One screw, turned by hand from the side, locks a robot gripper to its mounting disc and draws it up against its seat. Distances are radii from the tool axis, along the screw's own axis.

- Disc: M8 thread from 32.5 mm in to 19.5 mm, then a reamed 6 mm bore from about 17.5 mm to 9 mm.
- Stud to be drawn up: 17.96 mm across, with a groove round it. The groove's root is 9 mm across with a 2.5 mm flat, and its flanks lean 20° from level. The groove's middle lies 0.2 mm below the screw's axis.
- Pull needed on the stud: 1000 N at 1 N m of tightening torque above the thread's running torque, greased.
- A slow loosening must not free the stud within two turns.
- The locked screw may not stand out past 32.5 mm.
- It is worked at every tool change, with a common hand tool.
- 200 a year.

The screw works as a wedge, so its end is a cone of 20° half angle that matches the groove's flank. Locked, its 2.5 mm point stands 5.05 mm from the tool axis. That is 0.55 mm short of the groove's root, so the cone always meets the flank first. It overlaps the stud by 3.9 mm, which at 1.25 mm pitch is three turns before it lets go.

The stud pushes the cone sideways. A plain 5.96 mm shank behind it runs in the reamed bore and takes that load instead of the thread. Only the last 10 mm is threaded M8.

That thread has a polyamide locking patch (DIN 267-28, running torque 1.5 N m at most), which the model leaves out. Without its drag the robot's shaking can work the screw loose, and the three turns only delay the stud's release. Grease goes on the cone and shank only, and a screw that has come to turn in without drag is replaced.

The screw is turned from 420 stainless, then hardened at cone and shank, because the contact is a narrow line that slides at each change. The shank is ground to its fit. At 27 mm overall the screw ends 0.45 mm inside the rim. A slot 1.2 mm wide and 2.5 mm deep takes a screwdriver.

The part in OpenSCAD (millimetres):

```openscad
// Side screw. Its cone point stands on z = 0.

$fn = 96;
eps = 0.01;

FLANK = 20;
SIDE_SCREW = 8;
SIDE_THREAD_L = 10;  // with a polyamide locking patch, DIN 267-28, running torque 1.5 N m at most; not modelled
SIDE_CHAMFER = 0.8;
SIDE_SLOT_W = 1.2;
SIDE_SLOT_DEPTH = 2.5;
SIDE_SCREW_L = 27;
SIDE_POINT_D = 2.5;
SIDE_GUIDE_D = 6;  // the shank runs in a reamed guide right up to the stud
FLANK_SLOPE = tan(FLANK);
FIT = 0.04;
SIDE_SHANK_D = SIDE_GUIDE_D - FIT;
SIDE_CONE_L = (SIDE_SHANK_D - SIDE_POINT_D) / 2 / FLANK_SLOPE;

module screw_body() {
    thread_z = SIDE_SCREW_L - SIDE_THREAD_L;
    rotate_extrude()
        polygon([
            [0, 0],
            [SIDE_POINT_D / 2, 0],
            [SIDE_SHANK_D / 2, SIDE_CONE_L],
            [SIDE_SHANK_D / 2, thread_z],
            [SIDE_SCREW / 2 - SIDE_CHAMFER, thread_z],
            [SIDE_SCREW / 2, thread_z + SIDE_CHAMFER],
            [SIDE_SCREW / 2, SIDE_SCREW_L - SIDE_CHAMFER],
            [SIDE_SCREW / 2 - SIDE_CHAMFER, SIDE_SCREW_L],
            [0, SIDE_SCREW_L]
        ]);
}

module slot() {
    translate([-SIDE_SCREW / 2 - eps, -SIDE_SLOT_W / 2, SIDE_SCREW_L - SIDE_SLOT_DEPTH])
        cube([SIDE_SCREW + 2 * eps, SIDE_SLOT_W, SIDE_SLOT_DEPTH + eps]);
}

difference() {
    screw_body();
    slot();
}
```
